Design the lower skin of a drone body, which also limits the swing of four arms.

- Datum: body centre, plate top. The arms lie along the x and y axes.
- Arms: 12.7 mm square, hinged 57.5 mm out and 6.35 mm above the datum, with the tail 6.35 mm behind the hinge. They must stop at level and at 60° below it, within 1°. An opening in each arm's underside starts 6.5 mm outward of the hinge.
- An overrun of the drive puts 1.1 N m on each hinge.
- Frame tubes stand on the plate, centred 13.65 mm beside each arm axis and reaching 63.5 mm out. M4 screws pass 51 mm out. The tubes carry 2 mm dowel pins at (±13.65, ±44), (±26, ±13.65) and (±44, ±13.65).
- A keel hangs below on M2 screws at (±29, ±4.6).
- A 7 mm cup turns at the centre. A cable plug of 4.8 x 2.4 mm passes at (35.5, 0).
- Quantity: two a year.

Stops that are part of this plate need no extra pieces and no adjustment. I laser the blank from 1.21 mm aluminium 6061-T6, then mill the dowel holes and stop faces in one set-up, which keeps the lower stop within 1°.

- **Stops:** a tongue 9 mm wide reaches 2 mm into each fork. An arm's tail rests on the flat top at level. At 60° the arm's underside meets a 60° bevel, 3.7 to 4.7 mm from the hinge and so short of the arm's opening.
- **Stop load:** 1,100 N mm at a 4.2 mm lever is about 260 N, or 28 MPa on the 9 x 1.05 mm bevel.
- **Dowel holes:** twelve of 2.02 mm line up the tubes, and with them the hinge holes.
- **Other holes:** 7.6 mm clears the turning cup, 6.5 mm passes the cable plug, 2.4 mm takes the keel's screws and 4.5 mm the frame's.

The model, in build123d:

```python
"""Lower plate. Its underside is z = 0, so the brief's datum, the plate's top, is at z = 1.21."""

from math import radians, tan
from build123d import *

TUBE = 12.7
SHEET = 1.21
HALF = TUBE / 2
M2_CLEAR = 2.4
M4_CLEAR = 4.5
FORK_TIP = 63.5
FORK_GAP = 14.6
FORK_Y = (FORK_GAP + TUBE) / 2
FORK_HALF = FORK_GAP / 2 + TUBE
DECK = 90
TONGUE_W, TONGUE_L, TONGUE_LAND = 9, 2, 0.3  # of the lower plate: its top stops an arm at level, and its bevel at full droop
LOCATOR_HOLE = 2.02
LOCATOR_IN, LOCATOR_OUT = 26, 44
BOLT_R = 51
DROP_X = 35.5
DROP_D = 6.5
KEEL_SCREW_X, KEEL_SCREW_Y = 29, 4.6
KEEL_SCREWS = [(x * KEEL_SCREW_X, y * KEEL_SCREW_Y) for x in (-1, 1) for y in (-1, 1)]
HINGE_R = 57.5
DROOP_MOST = 60
CUP_CLEAR = 7.6
SIDES = (1, -1)
TONGUE_R = HINGE_R - HALF * tan(radians(DROOP_MOST / 2))
TONGUE_TIP = TONGUE_R + (SHEET - TONGUE_LAND) / tan(radians(DROOP_MOST))
LOCATORS = [*[(-side * FORK_Y, r) for side in SIDES for r in (-LOCATOR_OUT, LOCATOR_OUT)],
            *[(end * r, end * side * FORK_Y) for end in SIDES for side in SIDES for r in (LOCATOR_IN, LOCATOR_OUT)]]


def deck_outline(notch):
    """The plate's outline and bolt holes: a square deck with a fork at each corner."""
    with BuildSketch() as deck:
        Rectangle(DECK, DECK, rotation=45)
        Rectangle(2 * FORK_TIP, 2 * FORK_HALF)
        Rectangle(2 * FORK_HALF, 2 * FORK_TIP)
        with PolarLocations(notch + FORK_TIP / 2, 4):
            Rectangle(FORK_TIP, FORK_GAP, mode=Mode.SUBTRACT)
        with PolarLocations(BOLT_R, 4):
            with Locations((0, FORK_Y), (0, -FORK_Y)):
                Circle(M4_CLEAR / 2, mode=Mode.SUBTRACT)
    return deck.sketch


with BuildPart() as plate:
    with BuildSketch():
        add(deck_outline(TONGUE_TIP - TONGUE_L))
        with PolarLocations(TONGUE_TIP - TONGUE_L, 4):
            Rectangle(2 * TONGUE_L, TONGUE_W)
        Circle(CUP_CLEAR / 2, mode=Mode.SUBTRACT)
        with Locations(*KEEL_SCREWS):
            Circle(M2_CLEAR / 2, mode=Mode.SUBTRACT)
        with Locations(*LOCATORS):
            Circle(LOCATOR_HOLE / 2, mode=Mode.SUBTRACT)
        with Locations((DROP_X, 0)):
            Circle(DROP_D / 2, mode=Mode.SUBTRACT)
    extrude(amount=SHEET)
    for angle in range(0, 360, 90):
        with BuildSketch(Plane.XZ.rotated((0, 0, angle))):
            Polygon((TONGUE_R, SHEET), (TONGUE_TIP, TONGUE_LAND), (TONGUE_TIP, SHEET), align=None)
        extrude(amount=TONGUE_W / 2, both=True, mode=Mode.SUBTRACT)

result = plate.part
```
